- This panel is the part of a hip belt that a lace draws in to tighten the waist on the right side.
- Datum: the belt's lower edge at the middle of the back. Girth runs forward from there, height upward.
- Its rear edge butts a firm panel at girth 184, from height 12 to 191. Its front edge butts the belt's wing at girth 293, from height 74 to 194. Both neighbours are 2 mm thick.
- Firm covers lap it by 22 mm at the rear seam and 15 mm at the front one.
- The wearer pulls it 30 mm longer with about 20 N when closing the belt. The lace then draws it back with up to 120 N, and it must not ruck.
- The thigh rises under its lower edge in a squat.
- Worn all shift, with sweat; washed by hand.
- 5,000 a year.

The cloth has to stretch easily and then lie flat at its relaxed length. The seams are 109 mm apart at height 40, where the girth is measured, but the belt narrows upward, and at the upper edge they are only 97 mm apart. The covers don't stretch, so only 97 − 22 − 15 = 60 mm is free there. Pulling that 30 mm longer is a stretch of 50%, and the cloth must give that much easily. I choose a 2 mm stretch spacer knit, laid with its stretch round the hips. It matches its neighbours' thickness, so the seams can butt without a step.

The panel is drawn at its relaxed length, which is also its length with the lace wound in. That is why it doesn't ruck.

The lower edge climbs in a curve from the rear seam to the front one, along the crease of the hip, to make room for the thigh. The upper edge is nearly level. With two curved edges and no holes, it is die-cut in one stroke.

CAD program (build123d, mm):

```python
"""Stretch panel right."""

import math
from collections import namedtuple
from functools import cache
from itertools import pairwise
from build123d import *

EYE_SLOPE = 30  # at which a loop closes behind its bar
LOCK_SLOPE = 45
LOCK_WEDGE = 35
BELT_Z, BELT_Y, BELT_LEAN = 436, -121, 5  # its lower edge at the back; it narrows upward
BELT_PLY = 2
PLAN_H = 40  # the height at which the plan holds
BELT_PLAN = ((48, 24, 55), (52, 24, 55), (9, 16, 40), (35, 26, 42), (24, 25, 70), (36, 65, 85))  # flat, turn, radius
BELT_TOP = ((0, 220), (45, 218), (98, 207), (151, 195), (232, 190), (293, 194), (370, 214), (455, 230))
BELT_BOTTOM = ((0, 0), (45, -2), (98, -8), (151, 0), (190, 14), (232, 38), (293, 74), (378, 102), (455, 80))
OVERLAP, WING_END_R = 60, 55  # each wing past the middle
DIAL_S = 184
GUIDE_S = 293


def sin(angle):
    return math.sin(math.radians(angle))


def cos(angle):
    return math.cos(math.radians(angle))


def tan(angle):
    return math.tan(math.radians(angle))


def frame(origin, ahead, out):
    """A place with its y ahead and its z out."""
    return Plane(origin, x_dir=Vector(ahead).cross(Vector(out)), z_dir=out).location


def facet(point, yaw, lean):
    """A place on the wearer that faces yaw from straight back toward his right, and leans in at the top."""
    return Pos(point) * Rot(0, 0, yaw) * Rot(90 - lean, 0, 0)


def left(place):
    """The same place on the wearer's other side."""
    p = Plane(place)
    return frame(*((-v.X, v.Y, v.Z) for v in (p.origin, p.y_dir, p.z_dir)))


def within(place, point):
    return (place.inverse() * Pos(point)).position


Bend = namedtuple("Bend", "line angle radius before")
Cutting = namedtuple("Cutting", "pattern drape low thick mirrored")


class Drape:
    """How a flat pattern lies when it is worn: flat panels joined by round bends, walked out arm by arm from its home."""

    def __init__(self, home, heading=0):
        self.home, self.arms, self.ends = home, [], []
        self.arm(heading)

    def arm(self, heading):
        self.lie = Location()
        self.arms.append([])
        self.ends.append(Rot(0, 0, heading))
        return self

    @property
    def here(self):
        return self.home * self.lie * self.ends[-1]

    def on(self, length):
        self.ends[-1] *= Pos(0, length)
        return self

    @staticmethod
    def rolled(bend, arc):
        """The lie of the cloth so far into a bend."""
        up = math.copysign(bend.radius, bend.angle)
        return bend.before * bend.line * Pos(0, 0, up) * Rot(math.degrees(arc / up), 0, 0) * Pos(0, -arc, -up) * bend.line.inverse()

    @staticmethod
    def arc(bend):
        return bend.radius * math.radians(abs(bend.angle))

    def fold(self, angle, radius, skew=0):
        """Bends here, outward if the angle is positive."""
        bend = Bend(self.ends[-1] * Rot(0, 0, skew), angle, radius, self.lie)
        self.arms[-1].append(bend)
        self.lie = self.rolled(bend, self.arc(bend))
        return self.on(self.arc(bend) / cos(skew))

    def loop(self, way, radius, gap, skew=0, slope=EYE_SLOPE, ease=2.5):
        """Goes round a bar and comes back to lie gap from itself."""
        drop = radius * (1 + cos(slope)) - ease * (1 - cos(slope)) - gap
        return self.fold(way * (180 + slope), radius, skew).on(drop / sin(slope) / cos(skew)).fold(-way * slope, ease, skew)

    def locked(self, way):
        """From under the heel of a ladder lock's lip: up to the bar, round it, and down to turn in between the lip and the loaded run."""
        self.fold(LOCK_SLOPE, way.run).on(way.rise).fold(180 + LOCK_WEDGE, way.eye)
        return self.on(way.fall).fold(-LOCK_SLOPE - LOCK_WEDGE, way.tail)

    def onto(self, place, radius, level=0):
        """Runs on until it can bend into the plane of that place; or, as a layer at that level, along cloth that does so."""
        plane = Plane(self.here.inverse() * place * Pos(0, 0, level))
        out = plane.z_dir * math.copysign(1, plane.z_dir.Z)
        skew = math.degrees(math.atan(-out.X / out.Y))
        angle = math.degrees(math.atan2(-out.Y / cos(skew), out.Z))
        radius -= level * math.copysign(1, angle)
        return self.on(plane.origin.dot(out) / out.Y - radius * tan(abs(angle) / 2) / cos(skew)).fold(angle, radius, skew)

    def up_to(self, place):
        """Runs on to the x axis of that place."""
        here = Plane(place.inverse() * self.here)
        return self.on(-here.origin.Y / here.y_dir.Y)

    def flat(self, place):
        """Where a place on the present panel lies in the pattern."""
        return (self.home * self.lie).inverse() * place

    def seat(self, spot):
        """Where a place in the pattern lies when worn."""
        lie = Location()
        for arm in self.arms:
            for bend in arm:
                past = within(bend.line, spot.position).Y
                if past <= 0:
                    break
                lie = self.rolled(bend, min(past, self.arc(bend)))
        return self.home * lie * spot

    def panels(self, pattern):
        """The pattern in parts: (faces, lie) where it is flat, and (faces, bend, from, to) where it is bent."""
        def parted(faces, bend, past):
            knife = Plane(bend.line * Pos(0, past) * Rot(-90, 0, 0))
            halves = [half for face in faces for half in face.split(knife, Keep.BOTH) if half]
            halves = [f for half in halves for f in (half if isinstance(half, list) else half.faces())]
            return ([f for f in halves if (knife.to_local_coords(f.center()).Z > 0) == beyond] for beyond in (False, True))

        base, flats, rounds = pattern.faces(), [], []
        for arm in filter(None, self.arms):
            base, rest = parted(base, arm[0], 0)
            for bend, following in zip(arm, [*arm[1:], None]):
                steps = math.ceil(abs(bend.angle) / 110)
                for start, end in pairwise(self.arc(bend) * k / steps for k in range(steps + 1)):
                    zone, rest = parted(rest, bend, end)
                    rounds.append((zone, bend, start, end))
                zone, rest = parted(rest, following, 0) if following else (rest, [])
                flats.append((zone, self.rolled(bend, self.arc(bend))))
        return [(base, Location()), *flats], rounds


def curled(face, bend, start, end, low, thick):
    """A part of a pattern that lies in a bend: a tube's wall, cut square to its surface."""
    up, middle = math.copysign(bend.radius, bend.angle), (start + end) / 2
    inner, outer = sorted(abs(up - level) for level in (low, low + thick))
    face = face.moved(bend.line.inverse())

    def seen_from_axis(wire, depth):
        edges = []
        for edge in wire.order_edges():
            run = edge @ 1 - edge @ 0
            steps = 1 if edge.geom_type == GeomType.LINE and min(abs(run.X), abs(run.Y)) < 1e-6 else 12
            flat = [edge @ (k / steps) for k in range(steps + 1)]
            points = [(p.X, depth * math.tan((p.Y - middle) / bend.radius), -math.copysign(depth, up)) for p in flat]
            edges.append(Edge.make_line(*points) if steps == 1 else Edge.make_spline(points, parameters=list(range(steps + 1))))
        return Wire(edges)

    box = face.bounding_box()
    end_plane = Plane((box.min.X - 1, 0, 0), x_dir=(0, 0, up), z_dir=(1, 0, 0))
    wall = Solid.make_cylinder(outer, box.size.X + 2, end_plane) - Solid.make_cylinder(inner, box.size.X + 2, end_plane)
    outline, *holes = [Solid.make_loft([seen_from_axis(wire, depth) for depth in (inner / 2, outer * 1.1)], True)
                       for wire in (face.outer_wire(), *face.inner_wires())]
    part = (wall & outline).cut(*holes) if holes else wall & outline
    return [s.moved(bend.before * bend.line * Pos(0, 0, up) * Rot(math.degrees(middle / up), 0, 0)) for s in part.solids()]


def cloth_parts(pattern, drape, low, thick):
    flats, rounds = drape.panels(pattern)
    return ([Solid.extrude(face.moved(lie * Pos(0, 0, low)), Plane(lie).z_dir * thick) for faces, lie in flats for face in faces]
            + [solid for faces, *bend in rounds for face in faces for solid in curled(face, *bend, low, thick)])


def walked(plan, start):
    """The middle of each flat of a plan that starts at the back and goes round the right side to the front: x, y, yaw, girth."""
    x, y, yaw, girth, middles = 0, start, 0, 0, []
    for flat, turn, radius in plan:
        half = flat / 2 * bool(middles)
        middles.append((x + half * cos(yaw), y + half * sin(yaw), yaw, girth + half))
        x += flat * cos(yaw) + radius * (sin(yaw + turn) - sin(yaw))
        y += flat * sin(yaw) + radius * (cos(yaw) - cos(yaw + turn))
        yaw, girth = yaw + turn, girth + flat + radius * math.radians(turn)
    return [*middles, (0, y, yaw, girth + x)]


BACK = facet((0, BELT_Y, BELT_Z), 0, BELT_LEAN)
_, PLAN_Y, PLAN_Z = (BACK * Pos(0, PLAN_H)).position
BELT_FLATS = walked(BELT_PLAN, PLAN_Y)
FACETS = [facet((x, y, PLAN_Z), yaw, BELT_LEAN) * Pos(0, -PLAN_H) for x, y, yaw, _ in BELT_FLATS]
HALF_GIRTH = BELT_FLATS[-1][3]


def sided(place, side):
    return place if side > 0 else left(place)


def round_hips(drape, side, levels):
    """Leads an arm round the belt's facets at these levels; gives the place of each in the pattern."""
    places = [Location()]
    for place, level, (_, _, radius) in zip(FACETS[1:], levels, BELT_PLAN):
        place = sided(place * Pos(0, 0, level), side)
        places.append(drape.onto(place, radius + level).flat(place))
    return places


BELT = Drape(BACK, -90)
BELT_PANELS = round_hips(BELT, 1, [0] * 6)


def girth(s, h, panels=BELT_PANELS, side=1):
    """The place in a pattern that lies s round the hips from the spine, at height h."""
    panel, flat = min(zip(panels, BELT_FLATS), key=lambda pair: abs(pair[1][3] - s))
    return panel * Pos(side * (s - flat[3]), h)


@cache
def belt_half():
    """The right half of the belt in the flat, from the spine to the round end of its wing."""
    top, bottom = ([girth(s, h).position for s, h in edge] for edge in (BELT_TOP, BELT_BOTTOM))
    end = [girth(HALF_GIRTH + OVERLAP, edge[-1][1]).position for edge in (BELT_TOP, BELT_BOTTOM)]
    level = Plane(BELT_PANELS[-1]).x_dir
    with BuildSketch() as half:
        with BuildLine():
            Spline(*top, tangents=((1, 0), level))
            Polyline(top[-1], *end, bottom[-1])
            Spline(*bottom, tangents=((1, 0), level))
            Line(top[0], bottom[0])
        make_face()
        fillet([half.vertices().sort_by_distance(corner)[0] for corner in end], WING_END_R)
    return half.sketch


def belt_part(start, end, side):
    """The belt's pattern between two girths."""
    with BuildSketch() as pattern:
        add(belt_half())
        add(girth_zone(start, end), mode=Mode.INTERSECT)
        if side < 0:
            mirror(about=Plane.YZ, mode=Mode.REPLACE)
    return pattern.sketch


def girth_zone(start, end):
    with BuildSketch() as zone:
        Polygon(*(girth(s, h).position for s, h in ((start, -50), (end, -50), (end, 300), (start, 300))), align=None)
    return zone.sketch


side = 1
pattern = belt_part(DIAL_S, GUIDE_S, side)
drape = BELT
low = -BELT_PLY
thick = BELT_PLY

with BuildPart() as cloth:
    add(cloth_parts(pattern, drape, low, thick))
cloth.part.cutting = Cutting(pattern, drape, low, thick, False)

result = cloth.part
```
